This is the rear cap of a spray gun: it backs the needle spring, carries the flow screw and shows its setting. Distances run back from the body's rear shoulder, 32 mm across.

- Body: M24 x 1 male thread from 2.0 to 7.5. Hand-tight.
- Piston: 19.8 mm rim back to 7.75 and 8 mm boss to 10.75 at full lift. The room behind it must breathe.
- Spring: 12.8 mm outside; rear end at 14.3, 50 N.
- Flow screw: M6 x 0.5, entered from inside. Its 9 mm collar stops against the spring's seat. It can push back with 300 N.
- Knob: 15 mm outside, 10 mm bore, turning with the screw. Shut, its front edge is at 17.8 and its bore ends at 23.0; it moves back 2.25 mm. It must resist vibration.
- Air fittings run beneath, 18.5 mm from the axis.

Marks must show 0.05 mm steps. 1,200 a year.

One anodised 6061 turning does all of it. The outside is turned and fluted first, and the inside bored last.

The M24 thread ends in a relief, with the floor at 10 mm, clear of the piston. A 13.2 mm pocket takes the spring to 14.3 mm. Behind it, 7.9 mm of M6 x 0.5 gives about 15 turns against 300 N.

One turn is 0.5 mm, so ten marks give 0.05 mm each. They lie on a 21 mm face, which leaves a 3 mm band visible round the knob. A 9.9 mm neck guides the knob. A 1 mm O-ring on its 8.4 mm groove root is squeezed 20% and adds friction. The groove starts at 20.4 mm, and the knob's edge retreats only to 20.05, so the ring stays covered.

The flange is 32 mm, 2.5 mm clear of the fittings. Twelve flutes on a 29 mm grip serve the fingers, and a 1.5 mm hole into the thread relief vents the piston's room.

The model, in CadQuery:

```python
"""Dial."""

import cadquery as cq
from math import radians, tan

BODY_L = 39.5
PISTON_X = 38.5
FLANGE_D = 32
SPRING_FLOOR = 2.3
SPRING_POCKET_D = 13.2
SPRING_L = 13
SPRING_X = PISTON_X + SPRING_FLOOR
FLANGE_L, GRIP_X, GRIP_END, GRIP_D = 1.3, 3.3, 12, 29
FLUTES, FLUTE_D, FLUTE_DEPTH, FLUTE_X = 12, 6.35, 0.8, 6.5
FLUTE_R = (GRIP_D + FLUTE_D) / 2 - FLUTE_DEPTH
SCALE_X, SCALE_D, TICKS, TICK_W, TICK_DEPTH, TICK_R = 17, 21, 10, 1.2, 0.3, 7.6
KNOB_BORE, DIAL_L = 10, 22.2
FRICTION_GROOVE_X, FRICTION_GROOVE_W, FRICTION_GROOVE_D = 20.4, 1.3, 8.4
DIAL_RELIEF_X, DIAL_RELIEF_W, DIAL_RELIEF_D = 8, 2, 24.4
DIAL_SEAT_X, VENT_D, VENT_R = SPRING_X + SPRING_L - BODY_L, 1.5, 11.4
DIAL_FLOOR = DIAL_RELIEF_X + DIAL_RELIEF_W
DIAL_THREAD_D, DIAL_THREAD_PITCH, SPINDLE_SEAT_D = 24, 1, 6
KNOB_R = (KNOB_BORE - 0.1) / 2
MOUTH_R = (DIAL_THREAD_D - DIAL_THREAD_PITCH) / 2 + 0.7

# Outlines as (x, radius) from front to rear
DIAL = [
    (0, 0),
    (0, FLANGE_D / 2 - 0.2),
    (0.2, FLANGE_D / 2),
    (FLANGE_L, FLANGE_D / 2),
    (GRIP_X, GRIP_D / 2),
    (GRIP_END, GRIP_D / 2),
    (GRIP_END + (GRIP_D - SCALE_D) / 2 * tan(radians(30)), SCALE_D / 2),
    (SCALE_X, SCALE_D / 2),
    (SCALE_X, KNOB_R),
    (DIAL_L - 0.2, KNOB_R),
    (DIAL_L, KNOB_R - 0.2),
    (DIAL_L, 0),
]
DIAL_BORE = [
    (0, 0),
    (0, MOUTH_R),
    (MOUTH_R - DIAL_THREAD_D / 2, DIAL_THREAD_D / 2),
    (DIAL_RELIEF_X, DIAL_THREAD_D / 2),
    (DIAL_RELIEF_X, DIAL_RELIEF_D / 2),
    (DIAL_FLOOR, DIAL_RELIEF_D / 2),
    (DIAL_FLOOR, SPRING_POCKET_D / 2 + 0.3),
    (DIAL_FLOOR + 0.3, SPRING_POCKET_D / 2),
    (DIAL_SEAT_X, SPRING_POCKET_D / 2),
    (DIAL_SEAT_X, SPINDLE_SEAT_D / 2),
    (DIAL_L, SPINDLE_SEAT_D / 2),
    (DIAL_L, 0),
]


def turned(outline):
    """Revolves an outline about the x axis."""
    return cq.Workplane("XY").polyline(outline).close().revolve(360, (0, 0, 0), (1, 0, 0))


friction_groove = (
    cq.Workplane("YZ", origin=(FRICTION_GROOVE_X, 0, 0))
    .circle(KNOB_BORE)
    .circle(FRICTION_GROOVE_D / 2)
    .extrude(FRICTION_GROOVE_W)
)

flute_ends = (
    cq.Workplane("YZ", origin=(FLUTE_X, 0, 0))
    .polarArray(FLUTE_R, 0, 360, FLUTES)
    .sphere(FLUTE_D / 2)
)
flutes = (
    cq.Workplane("YZ", origin=(FLUTE_X, 0, 0))
    .polarArray(FLUTE_R, 0, 360, FLUTES)
    .circle(FLUTE_D / 2)
    .extrude(GRIP_END)
)

ticks = (
    cq.Workplane("YZ", origin=(SCALE_X, 0, 0))
    .polarArray(TICK_R + 1.5, 90, 360, TICKS)
    .slot2D(3 + TICK_W, TICK_W)
    .extrude(-TICK_DEPTH)
)

# lets the spring's room breathe
vent = (
    cq.Workplane("YZ", origin=(DIAL_FLOOR - 0.3, 0, -VENT_R))
    .circle(VENT_D / 2)
    .extrude(SCALE_X - DIAL_FLOOR + 0.9)
)

result = (
    turned(DIAL)
    .cut(friction_groove)
    .cut(flute_ends)
    .cut(flutes)
    .cut(ticks)
    .cut(turned(DIAL_BORE))
    .cut(vent)
)
```
